A glue dispensing station's cabinet needs a horizontal bar to span the 816 mm between two corner legs, which are 40 mm square with 8 mm T-slots and hold M8 screw heads behind a 4.3 mm lip. At mid-length two more 40 mm bars may butt against adjacent faces, each with an M8 button-head screw in its end whose head this bar must hold and a 5 mm key must reach; an 8 mm panel stands in one face, and M5 fixings fall at 0, 300, 330 and 377 mm either side of the middle on various faces. The worst load is 400 N at the middle, indoors, and 200 bars are needed a year.

Fixings on several faces, a panel edge and captive screw heads all ask for slots, so I use the same 40 x 40 profile as the legs, in 6063-T6, sawn to 816 mm. No tooling is needed.

Each end is tapped M8, 20 mm deep, in the 6.8 mm core. An M8 x 20 screw loses 4.3 mm in the leg's lip and still grips 15.7 mm, about two diameters.

Two crossing 7 mm holes at mid-length let the key through to the screws of the butting bars. They are narrower than the 8.2 mm slot mouth, so they cut only the web round the core, where bending stress is low.

With about 107,000 mm⁴ of section, 400 N bends the bar by 400 x 816³ / (48 x 69,000 x 107,000) = 0.6 mm. That is acceptable for a cabinet. The panel and the M5 slot nuts use the slots as they are.

The model, in build123d:

```python
"""Long rail."""

from functools import cache
from math import dist
from build123d import *

def grid(a, b, centre=(0, 0)):
    """The four points at +-a, +-b from a centre."""
    return [(centre[0] + i * a, centre[1] + j * b) for i in (-1, 1) for j in (-1, 1)]


PITCH = {3: 0.5, 4: 0.7, 5: 0.8, 6: 1, 8: 1.25, 10: 1.5, 12: 1.75}
LEAD_IN = 0.4
PROFILE, SLOT, SLOT_LIP, SLOT_DEPTH, CORE = 40, 8.2, 4.3, 12.5, 6.8  # 40 series profile, slot 8
LEG_X = 428
LONG_RAIL_L = 2 * LEG_X - PROFILE
KEY_HOLE = 7  # lets the hex key reach a joint screw in its slot
WAYS = {"+X": (1, 0, 0), "-X": (-1, 0, 0), "+Y": (0, 1, 0), "-Y": (0, -1, 0), "+Z": (0, 0, 1), "-Z": (0, 0, -1)}
CUT = Mode.SUBTRACT


def span(size):
    """From and to: a single size lies about the middle."""
    return tuple(sorted(size)) if isinstance(size, tuple) else (-size / 2, size / 2)


def aim(point, z="+Z", x=None):
    """A place whose z points one way, and its x another."""
    z = WAYS.get(z, z)
    return Location(Plane(point, WAYS.get(x, x) or ((0, 1, 0) if abs(z[0]) == 1 else (1, 0, 0)), z))


def on(face, level, points=((0, 0),)):
    """Places on a face, z outward. A face is a plane, or a way with the other two coordinates in their order."""
    if isinstance(face, Plane):
        return [Location(face) * Pos(u, v, level) for u, v in points]
    k = "XYZ".index(face[1])
    return [aim((*p[:k], level, *p[k:]), face) for p in points]


def both(half):
    """A symmetric outline from its right half."""
    return half + [(-p[0], *p[1:]) for p in half[::-1]]


def outline(points):
    """A closed sketch through corners; a third number rounds that corner."""
    with BuildSketch() as sketch:
        Polygon(*[p[:2] for p in points], align=None)
        for radius in {p[2] for p in points if len(p) > 2}:
            fillet([v for v in sketch.vertices() if any(p[2:] == (radius,) and dist(p[:2], (v.X, v.Y)) < 1e-6 for p in points)], radius)
    return sketch.sketch


def prism(sketch, axis, size, mode=Mode.ADD):
    """Extrudes a sketch, or an outline's corners, along an axis."""
    low, high = span(size)
    plane = {"X": Plane.YZ.offset(low), "Y": Plane.XZ.offset(-low), "Z": Plane.XY.offset(low)}[axis]
    extrude(plane * (outline(sketch) if isinstance(sketch, list) else sketch), high - low, dir=WAYS["+" + axis], mode=mode)


def hole(places, d, depth, kind="drilled", pitch=None):
    """Round holes; a seat gets its lead-in. Kind and pitch tell the shop which tools make them."""
    with Locations(*places):
        Cylinder(d / 2, depth, align=(Align.CENTER, Align.CENTER, Align.MAX), mode=CUT)
        if kind in ("reamed", "bored"):
            Cone(d / 2 - LEAD_IN, d / 2 + LEAD_IN, 2 * LEAD_IN, align=(Align.CENTER, Align.CENTER, Align.MAX), mode=CUT)


def tapped(places, d, depth, blind=False, pitch=None):
    """A thread; under a blind one the tap drill goes on for three pitches."""
    pitch = pitch or PITCH[d]
    if blind:
        hole(places, round(d - pitch, 1), depth + 3 * pitch)
    hole(places, d, depth, "tapped", pitch)


@cache
def slot_section():
    """40 x 40 profile with four T-slots round a core for M8."""
    half, lip = PROFILE / 2, PROFILE / 2 - SLOT_LIP
    with BuildSketch() as section:
        RectangleRounded(PROFILE, PROFILE, 2)
        Circle(CORE / 2, mode=CUT)
        with PolarLocations(0, 4):
            Polygon(*both([(5.9, half - SLOT_DEPTH), (10.2, 11.8), (10.2, lip), (SLOT / 2, lip), (SLOT / 2, half)]), align=None, mode=CUT)
        with Locations(*grid(15.2, 15.2)):
            Rectangle(5.6, 5.6, mode=CUT)
    return section.sketch


def frame_bar(length):
    """A rail, tapped at both ends for its joint screws."""
    prism(slot_section(), "Z", length)
    tapped(on("+Z", length / 2) + on("-Z", -length / 2), 8, 20)


def key_holes(heights):
    points = [(0, z) for z in heights]
    hole(on("+X", PROFILE / 2, points) + on("+Y", PROFILE / 2, points), KEY_HOLE, PROFILE)


@cache
def make_long_rail():
    with BuildPart() as rail:
        frame_bar(LONG_RAIL_L)
        key_holes((0,))
    return rail.part


result = make_long_rail()
```
